- Clamps the rod of a depth stop on a bark cutter. Sliding the rod sets the depth, so it must come loose and hold again with one hex key.
- Rod: Ø8, level, its axis 17.7 mm above the saddle. It also slides through an upright 65 mm away.
- Saddle: 4.8 mm plate, with one hole for an M4 countersunk screw from below, under the rod's axis.
- A motor hangs 37.7 mm above the saddle. Its rear end stops 4 mm short of the post's axis.
- Load: up to 100 N along the rod.
- Sticky latex, rain and wet chips.
- 20 a year.

Latex and rain call for stainless, and 303 turns well. The post is a plain Ø12 pin, 28 mm high, with 0.5 mm chamfers.

A cross hole of 8.2 mm takes the rod and leaves 1.9 mm of wall on each side. An M4 thread comes down from the top into that hole, so one cap screw presses on the rod. An M4 × 8 screw ends with its head about 34 mm above the saddle, clear of the motor. Its 3 mm key comes down from above, and passes the motor's end with 2 mm to spare.

Below, a second M4 thread, 9 mm deep, takes the screw from the saddle, and its drill stops short of the cross hole. One screw is enough: the rod also passes through the upright, so the post can't turn. 100 N at 17.7 mm tips it with 1.8 N·m. With 3 kN of preload the foot would only start to lift at 3,000 N × 12/8 mm = 4.5 N·m.

The model, in CadQuery:

```python
"""Limiter post."""

import cadquery as cq

WALL_PLATE = 4.76
HEAVY_PLATE = 9.53
PITCH = {2: 0.4, 2.5: 0.45, 3: 0.5, 4: 0.7, 5: 0.8, 6: 1, 8: 1.25, 10: 1.5}
CHEEK_Z = 30
SLIDE_BLOCK = (57, 34, 28)
LIMITER_Z = 90
LIMITER_HOLE = 8.2
LIMITER_POST = (12, 28)


def tapped(body, face, size, depth):
    """A blind thread, and its drill three pitches deeper."""
    body = body.faces(face).workplane(origin=(0, 0, 0)).hole(size, depth)
    drill = round(size - PITCH[size], 1)
    return body.faces(face).workplane(origin=(0, 0, 0)).hole(drill, depth + 3 * PITCH[size])


CARRIAGE_TOP = CHEEK_Z + HEAVY_PLATE
SADDLE_Z = CARRIAGE_TOP + SLIDE_BLOCK[2]
UPRIGHT_Z = SADDLE_Z + WALL_PLATE

d, high = LIMITER_POST
post = (
    cq.Workplane("XY")
    .circle(d / 2)
    .extrude(high)
    .edges("%CIRCLE")
    .chamfer(0.5)
    .faces(">Z")
    .workplane(origin=(0, 0, 0))
    .hole(4, UPRIGHT_Z + high - LIMITER_Z)
)
post = tapped(post, "<Z", 4, 9)
post = post.cut(
    cq.Workplane("YZ", origin=(0, 0, LIMITER_Z - UPRIGHT_Z))
    .circle(LIMITER_HOLE / 2)
    .extrude(d, both=True)
)

result = post
```
